A toy robot of about 350 g pushes itself along wood, tile and laminate with two small wheels that each carry only 0.65 N, and 0.35 N while an arm presses on a wall; even then one of them must push with 0.21 N without slipping. Each wheel needs a tyre for its rim, 17.2 mm across and 5 mm wide, with a rib 0.5 mm high and 1.4 mm wide round the middle; the axle stands about 11 mm above the floor, the wheels also scrub sideways when they steer, and the tyre is pushed on by hand without glue.

A push of 0.21 N under 0.35 N needs a friction coefficient of 0.6. Hard plastic on a polished floor will hardly reach that; soft TPE should on a clean one, and it can be injection moulded like the rest of a toy.

The bore is 16.5 mm, 4% smaller than the rim, so the tyre holds by its own tension. A groove matching the rim's rib keeps it in place when the wheel scrubs sideways. In the mould the groove is formed by a bead on the core, and the soft tyre is simply stripped off it.

Outside it measures 22 mm, for an axle 11 mm up; stretched on the rim it grows by up to half a millimetre, which the height can bear. The wall is 2.7 mm thick. Edges rounded by 1 mm let the tread slide round instead of catching when the wheel steers.

The part in FreeCAD (millimetres):

```python
"""Tyre."""

import FreeCAD as App
import Part
from FreeCAD import Vector

WHEEL_D = 22
WHEEL_WIDTH = 5
RIM_D = 17.2
TYRE_STRETCH, TYRE_KEY = 0.04, (0.5, 1.4)  # height and width of the rib round a rim


def tyre_key(r):
    """The section of the rib round a rim, and of the groove in its tyre."""
    high, half = TYRE_KEY[0], TYRE_KEY[1] / 2
    outline = [(r - 0.5, -half), (r, -half), (r + high, 0.2 - half), (r + high, half - 0.2), (r, half), (r - 0.5, half)]
    points = [Vector(x, 0, z) for x, z in outline]
    return Part.Face(Part.makePolygon(points + [points[0]]))


inside = RIM_D / 2 * (1 - TYRE_STRETCH)
base = Vector(0, 0, -WHEEL_WIDTH / 2)
tyre = Part.makeCylinder(WHEEL_D / 2, WHEEL_WIDTH, base)
tyre = tyre.makeFillet(1, [e for e in tyre.Edges if isinstance(e.Curve, Part.Circle)])
tyre = tyre.cut(Part.makeCylinder(inside, WHEEL_WIDTH + 2, base - Vector(0, 0, 1)))
tyre = tyre.cut(tyre_key(inside).revolve(Vector(0, 0, 0), Vector(0, 0, 1), 360))

result = tyre
Part.show(result)
```
